An escapement finger carries a blade that holds back a queue of parts. Datum: centre of its heel face, y toward the tip.

1. It slides 8.5 mm in a greased channel 7 mm square. The channel's mouth is at y 15 when out and y 23.5 when in. Its end wall, with R1.6 corners, is then 0.9 mm behind the heel.
2. An air rod pushes with 35 N and pulls with 26 N. It ends in a head 3.94 mm across and 1.5 mm long, front face at y 3.1, behind it a neck 2 mm across and 1.7 mm long. No side load may reach the rod.
3. When out, a steel lobe of 0.7 mm radius reaches 1.2 mm behind the heel from the inner flank and locks it with 28 N. Returning, the finger must push the lobe aside.
4. The blade: two M3 screws 7 mm apart, a seat of 13 mm or more, always outside the channel; 10 N sideways at the front screw.

6,000 a year.

Sliding under side load and the lobe's line contact both call for a hard surface, so the finger is C45, milled from square bar, hardened over guide and heel, and ground to 6.92 mm.

It is 41.5 mm long. When out, about 14 mm of flank stays guided, and the 10 N at the front screw, 22.5 mm outside, press the guide with 42 N.

The heel has a T-slot, 5 × 1.6 mm, behind a hook 1.5 mm thick. The hook's 2.4 mm gap leaves the neck 0.2 mm to each side, so side loads stay in the channel. The slot runs right through, and the finger drops over the rod head.

A 20° ramp across 1.5 mm at each side of the heel swings the lobe aside. R0.8 leads it onto the flank and clears the channel's corners.

The tip is 15 mm long and 3.2 mm thick. At the rear screw hole the 10 N, 7 mm away, give 70/6.7 = 10 MPa.

CAD program (FreeCAD, mm):

```python
"""Finger."""

from math import radians, tan
import FreeCAD as App
import Part
from FreeCAD import Vector

M3 = (3, 0.5)
FINGER_PLAY = 0.08
EDGE = 0.2
CHANNEL = 7
TIP_L = 15
TIP_T = 3.2
TIP_INSET = 0.7
TIP_INNER, INNER_ROOT_R, OUTER_ROOT_R = CHANNEL / 2 - TIP_INSET, 1, 0.5
FINGER_L = 41.5  # drawn in, it nearly reaches the channel's end; out, 14 of its flank are guided
HEEL_RAMP, HEEL_ANGLE = 1.5, 20  # the face that the lobe locks
HEEL_R = 0.8  # stays clear of the channel's corners, even if the finger overruns its stroke a little
HEEL_RISE = HEEL_RAMP * tan(radians(HEEL_ANGLE))
FINGER_W = CHANNEL - FINGER_PLAY
HOOK_L, HOOK_GAP, T_SLOT_W, T_SLOT_L = 1.5, 2.4, 5, 1.6  # the rod floats 0.2 to each side
BLADE_HOLES = (FINGER_L - 4, FINGER_L - 11)  # M3


def mirrored(half):
    """A closed outline from its right half."""
    return half + [(-x, y) for x, y in reversed(half)]


def finger_blank():
    """The finger's body, heel at y = 0 and inner flank toward +x; turned over, it is the other finger."""
    outline = mirrored([(FINGER_W / 2 - HEEL_RAMP, 0), (FINGER_W / 2, HEEL_RISE), (FINGER_W / 2, FINGER_L)])
    points = [Vector(x, y, -FINGER_W / 2) for x, y in outline]
    blank = Part.Face(Part.makePolygon(points + points[:1])).extrude(Vector(0, 0, FINGER_W))
    heel = [e for e in blank.Edges
            if abs(e.CenterOfMass.z) < 0.01 and abs(e.CenterOfMass.y - HEEL_RISE) < 0.01]
    blank = blank.makeFillet(HEEL_R, heel)
    for x, root_r in ((TIP_INNER, INNER_ROOT_R), (TIP_INNER - TIP_T - CHANNEL, OUTER_ROOT_R)):
        relief = Part.makeBox(CHANNEL, 2 * TIP_L, 2 * FINGER_W, Vector(x, FINGER_L - TIP_L, -FINGER_W))
        corners = [e for e in relief.Edges if abs(e.CenterOfMass.z) < 0.01]
        blank = blank.cut(relief.makeFillet(root_r, corners))
    return blank


def t_slot():
    z = -FINGER_W / 2
    r = T_SLOT_L / 2
    x = T_SLOT_W / 2 - r
    top = HOOK_L + T_SLOT_L
    hooks = Part.makePolygon([
        Vector(-x, HOOK_L, z),
        Vector(-HOOK_GAP / 2, HOOK_L, z),
        Vector(-HOOK_GAP / 2, -HOOK_L, z),
        Vector(HOOK_GAP / 2, -HOOK_L, z),
        Vector(HOOK_GAP / 2, HOOK_L, z),
        Vector(x, HOOK_L, z),
    ])
    right = Part.Arc(Vector(x, HOOK_L, z), Vector(x + r, HOOK_L + r, z), Vector(x, top, z)).toShape()
    back = Part.LineSegment(Vector(x, top, z), Vector(-x, top, z)).toShape()
    left = Part.Arc(Vector(-x, top, z), Vector(-x - r, HOOK_L + r, z), Vector(-x, HOOK_L, z)).toShape()
    return Part.Face(Part.Wire(hooks.Edges + [right, back, left])).extrude(Vector(0, 0, FINGER_W))


finger = finger_blank()
rims = [e for e in finger.Edges if abs(e.CenterOfMass.z) > FINGER_W / 4]
finger = finger.makeChamfer(EDGE, rims)
finger = finger.cut(t_slot())
for y in BLADE_HOLES:
    finger = finger.cut(Part.makeCylinder(M3[0] / 2, FINGER_W, Vector(-FINGER_W / 2, y, 0), Vector(1, 0, 0)))

result = finger
Part.show(result)
```
